- Students must see a welding robot's status from any side. Lamps inside its tool end shine outward through eight windows, each 12 mm wide, in an aluminium neck, and this part covers them.
- Datum: the underside of the collar above, 90 mm across.
- The neck is 75.96 mm in diameter. Its shoulder, 8 mm below the datum, is 80 mm across, and nothing should stand out beyond it. The windows end 1.5 mm above the shoulder.
- Neck and collar are separate pieces, screwed together after this part is on the neck.
- Splashes and dust must not reach the windows (IP54). Spatter and knocks are likely.
- One per arm, 1,500 a year.

The cover has to pass light, take knocks and seal at both ends. Translucent polycarbonate does the first two, and spreads each lamp's light over its window. The 18 mm of metal between windows stays darker, so the ring shows eight patches and not one band; at least three of them face any side. A plain ring needs no mould at this volume; it is turned and parted off.

The bore is 76.1 mm, which leaves 0.07 mm a side for adhesive on the neck. That bond holds the ring and seals its lower end. The outside is 80 mm, flush with the shoulder, so the wall is just under 2 mm.

The upper end meets a separate piece, so it gets an O-ring. The rim is stepped down to 77.5 mm, with a ledge 0.8 mm below the collar. A 1 mm cord lies on that ledge and is squeezed by 0.2 mm as the screws draw the parts together. The ring itself is 7.8 mm high and stops 0.2 mm short of the collar, so the screws load the cord and not the plastic.

The ledge is 1.25 mm wide, because the squeezed cord widens to about 1.15 mm. On a ledge of 1 mm, as wide as the loose cord, it would stand 0.15 mm out beyond the shoulder. Here 0.1 mm is left, which keeps the cord inside even where the ring sits 0.07 mm off centre on the neck. The O-ring's bore is 77 mm, so that it grips the rim.

The model, in build123d:

```python
"""Light ring. z = 0 lies 9 mm above the collar's underside, and +z points up to the collar."""

from build123d import *

RUN_PLAY = 0.1
LEAD, EDGE = 0.5, 0.3  # lead-in chamfer, broken edge
THIN_GROOVE = (1.25, 0.8)  # width and depth that a 1 mm cord needs
TOOL_D = 80
TOOL_COLLAR = 9
LIGHT_HEIGHT = 8
TOOL_NECK = 76
TOOL_RIM = TOOL_D - 2 * THIN_GROOVE[0]  # keeps the squeezed cord inside TOOL_D


def corners(profile):
    """(radius, z) round a half section that is given as (diameter, z) or (diameter, z, chamfer)."""
    points, out = [Vector(p[0] / 2, p[1]) for p in profile], []
    for k, (given, point) in enumerate(zip(profile, points)):
        neighbours = (points[k - 1], points[(k + 1) % len(points)])
        out += [point + (n - point).normalized() * given[2] for n in neighbours] if len(given) > 2 else [point]
    return [(round(p.X, 4), round(p.Y, 4)) for p in out]


def turned(profile, mode=Mode.ADD, on=Plane.XY, rounds=()):
    """Revolves a half section about the z axis of a plane. rounds: (diameter, z, radius) of its rounded corners."""
    with BuildSketch(Plane(on.origin, x_dir=on.x_dir, z_dir=-on.y_dir)) as section:
        Polygon(*corners(profile), align=None)
        for d, z, radius in rounds:
            fillet(section.vertices().sort_by_distance((d / 2, z, 0))[0], radius)
    revolve(section.sketch, Axis(on.origin, on.z_dir), mode=mode)


def light_ring_profile():
    z0, z1, ledge = -TOOL_COLLAR - LIGHT_HEIGHT, -TOOL_COLLAR - 0.2, -TOOL_COLLAR - THIN_GROOVE[1]
    return [(TOOL_NECK + RUN_PLAY, z0, LEAD), (TOOL_D, z0, EDGE), (TOOL_D, ledge), (TOOL_RIM, ledge), (TOOL_RIM, z1), (TOOL_NECK + RUN_PLAY, z1, EDGE)]


with BuildPart() as part:
    turned(light_ring_profile())

result = part.part
```
